A cabinet door has a bar handle, 10 mm thick, that must stand off on two of these. The door is double-skinned. Taking the outer face of the inner skin as zero, the back of the handle lies at 48 mm, and the thin outer skin is crossed on the way without carrying any load. An M5 screw comes from inside the door, runs along the part's axis and ends in the handle. Someone may pull on the handle with 200 N in any direction, shared by the two. It is in plain sight and touched daily; 160 a year.

Since the outer skin can't take load, the pull has to go straight to the inner one. A plain sleeve, clamped between handle and inner skin by the M5 screw, does that. It is 48 mm long with square ends, and its 5.5 mm bore clears the screw.

The outside is 12 mm. For a sideways pull each post takes 100 N at the middle of the handle, 53 mm from the inner skin: 5,300 N mm on a section modulus of 162 mm3 is 33 MPa, far below the yield of 304. Stainless needs no paint that hands would wear off. The part is turned from bar, drilled and cut off in one setting, which keeps both ends square to the bore so the handle sits flat.

The part in FreeCAD (millimetres):

```python
"""Handle post."""

import FreeCAD as App
import Part
from FreeCAD import Vector

LINER_Y = -264
HANDLE_Y = -312
HANDLE_POST_D = 12
CLEARANCE = {3: 3.4, 4: 4.5, 5: 5.5, 6: 6.6, 8: 9}

d = HANDLE_POST_D
bore = CLEARANCE[5]
length = LINER_Y - HANDLE_Y

piece = Part.makeCylinder(d / 2, length).cut(Part.makeCylinder(bore / 2, length))

result = piece
Part.show(result)
```
